- Holds a cable bundle out in free space, away from the nearest steelwork, on a lift truck.
- One design serves three places. In two of them it starts at a small steel lug, 25 mm high, and the bundle runs 99 mm from the root. In the third it starts at a flat wall, and the bundle is 105 mm out.
- At the bundle sits a steel loop for a cable tie, 24 mm long and 5 mm wide. It lies across the arm and is joined to it at both ends.
- The bundles are up to 18 mm thick and weigh little. One belongs to a motor that turns, so it tugs.
- Design for a 100 N pull at the bundle, in any direction.
- 900 a year.

Three places with nearly the same reach call for one plain strip. At 120 mm it passes the furthest loop, whose far edge is 107.5 mm out, and leaves a little to spare.

The width is 24 mm. That seats the whole length of the tie loop and still fits on the 25 mm lug.

The thickness follows from the pull across the flat: 100 N × 105 mm = 10.5 N m. On a 24 × 6 section, with a modulus of 144 mm³, that is 73 MPa. At 3 mm it would be four times as much, beyond the yield of S235, so I keep 6.

The strip is laser-cut from plate, with no holes or bends, and welded by its end. Having no hand, it fits all three places.

The model, in CadQuery:

```python
"""Cable arm."""

import cadquery as cq

result = cq.Workplane("XY").box(120, 6, 24, centered=(False, True, True))
```
